All plugs of a robot arm meet at one removable plate on the back of its base. It covers a window of 84 × 126 in a cast frame, on a gasket, and the frame has M4 threads at x ±47 and y -58, 0, 58. Origin: the window's centre, x right and y up, seen from outside.

It carries:
- power socket at (-22, -44): Ø35 hole, four M3 on a 44.9 circle at 45°
- signal socket at (26, -11): Ø25.5 hole, four M3 on a 34.8 circle at 45°
- M10 air union at (29, -53)
- circuit board inside, on M3 standoffs at x ±35, y 9 and 57
- battery holder inside, M3 at (4.4, 2) and (4.4, -58)
- two M4 earth screws at (-22, -9) and (-22, -19)

Sockets and union go on from outside. The plate must conduct to earth. Coolant mist reaches its outer face. Quantity: 400 a year.

This is a flat piece with many holes, so it is laser-cut from S235 sheet. The small holes are drilled and tapped in a jig, and zinc plating protects the steel while leaving it conductive for the earth screws.

The thickness comes from the threads. In 4 mm an M3 gets eight turns and an M4 nearly six, so sockets, battery holder and earth lugs need no loose nuts that could fall into the base. The standoffs are screwed on from outside through 3.2 holes.

The outline is 104 × 146 with 7 mm corners. It overlaps the window by 10 all round, which gives the gasket its land and takes the six M4 screws in 4.5 holes. The union passes an 11 hole and is held by its own nut.

The part in CadQuery (millimetres):

```python
"""Connector plate."""

import cadquery as cq

CLEAR = {3: 3.4, 4: 4.5, 5: 5.5, 6: 6.6, 8: 9, 10: 11}
PANEL = (104, 146)
PANEL_SHEET = 4
PANEL_CORNER = 7
PANEL_SCREWS = [(u, v) for u in (-47, 47) for v in (-58, 0, 58)]
# place, hole, bolts (circle, count, size, start); MIL-DTL-26482, shells 22 and 16
POWER, SIGNAL = ((-22, -44), 35, (44.9, 4, 3, 45)), ((26, -11), 25.5, (34.8, 4, 3, 45))  # 20 of finger room between the plugs
BOARD_CENTRE = (0, 33)
BOARD_SCREWS = [(u, v) for u in (-35, 35) for v in (-24, 24)]
BATTERY_CENTRE = (4.4, -28)
BATTERY_SCREWS = 60
EARTH_SCREWS, AIR_INLET, AIR_HOLE = [(-22, -9), (-22, -19)], (29, -53), 11


def top(sheet, place=(0, 0)):
    """A workplane on the top of the sheet, centred on the place."""
    return sheet.faces(">Z").workplane(origin=(*place, PANEL_SHEET))


sheet = (
    cq.Workplane("XY")
    .box(*PANEL, PANEL_SHEET, centered=(True, True, False))
    .edges("|Z")
    .fillet(PANEL_CORNER)
)

# sockets
for place, hole, (circle, count, size, start) in (POWER, SIGNAL):
    sheet = top(sheet, place).hole(hole)
    sheet = top(sheet, place).polarArray(circle / 2, start, 360, count).hole(size)

sheet = top(sheet, AIR_INLET).hole(AIR_HOLE)

# standoffs
sheet = top(sheet, BOARD_CENTRE).pushPoints(BOARD_SCREWS).hole(3.2)

# battery
sheet = top(sheet, BATTERY_CENTRE).polarArray(BATTERY_SCREWS / 2, 90, 360, 2).hole(3)

# earth
sheet = top(sheet).pushPoints(EARTH_SCREWS).hole(4)

# screws
sheet = top(sheet).pushPoints(PANEL_SCREWS).hole(CLEAR[4])

result = sheet
```
